This arm is one side of a fork that carries a tilting drum cradle. It reaches forward from a cross tube and supports one bearing block.

Interfaces, measured forward from the cross tube's front face, which is 75 mm high:
- The block sits on top of the arm. It is 50 mm wide and 90 mm long, with the cradle's axis at 675 mm.
- The block has two M10 threads in its underside, at 647 and 703 mm. Their screws have heads 16 mm across and 10 mm high.
- The arm and a 3 mm end cover together must end flush with the block, at 720 mm.

Loads and limits:
- Half a drum's weight, 1,800 N, acts down at the axis.
- The axis may sag no more than 2 mm from the arm's own bending, or the cradle's two bearings run out of line.
- 200 a year, used indoors.

Stiffness matters more than strength here. A 75 × 50 × 5 mm tube in S355 sags 1.1 mm at the axis under 1,800 N. Its bending stress at the root is only about 58 MPa. The section also matches the cross tube's height and the block's width.

The arm is sawn square to 717 mm, which leaves 3 mm for the end cover, and its rear end is welded to the cross tube.

The block's screws come from below. At 647 and 703 mm the upper wall has 11 mm holes for the shanks, and the lower wall has 18 mm holes that let the heads through. The heads then clamp on the inside of the upper wall. Long bolts through both walls would squeeze the tube. The holes sit near the free end, where bending is small.

The part in CadQuery (millimetres):

```python
"""Idler arm."""

import cadquery as cq

SIDES = (-1, 1)
TUBE_W, TUBE_H, WALL, TUBE_R = 50, 75, 5, 8
CAP_T = 3
CROSS_U = 1230
ARM_END = 2000
ARM_U = CROSS_U + TUBE_W
ARM_TOP = TUBE_H / 2
FORK_ARM = ARM_END - CAP_T - ARM_U
IDLER_L = 90
TRUNNION_U = ARM_END - IDLER_L / 2
IDLER_BOLTS = [TRUNNION_U + 28 * s for s in SIDES]
ARM_HOLES = [(u - ARM_U, 0) for u in IDLER_BOLTS]

bore = (
    cq.Workplane("YZ")
    .rect(TUBE_W - 2 * WALL, TUBE_H - 2 * WALL)
    .extrude(FORK_ARM)
    .edges("|X")
    .fillet(TUBE_R - WALL)
)

piece = (
    cq.Workplane("YZ")
    .rect(TUBE_W, TUBE_H)
    .extrude(FORK_ARM)
    .edges("|X")
    .fillet(TUBE_R)
    .cut(bore)
)

# heads pass the lower wall
for s, d in ((1, 11), (-1, 18)):
    piece = piece.cut(
        cq.Workplane("XY", origin=(0, 0, s * ARM_TOP))
        .pushPoints(ARM_HOLES)
        .circle(d / 2)
        .extrude(-s * (WALL + 1))
    )

result = piece
```
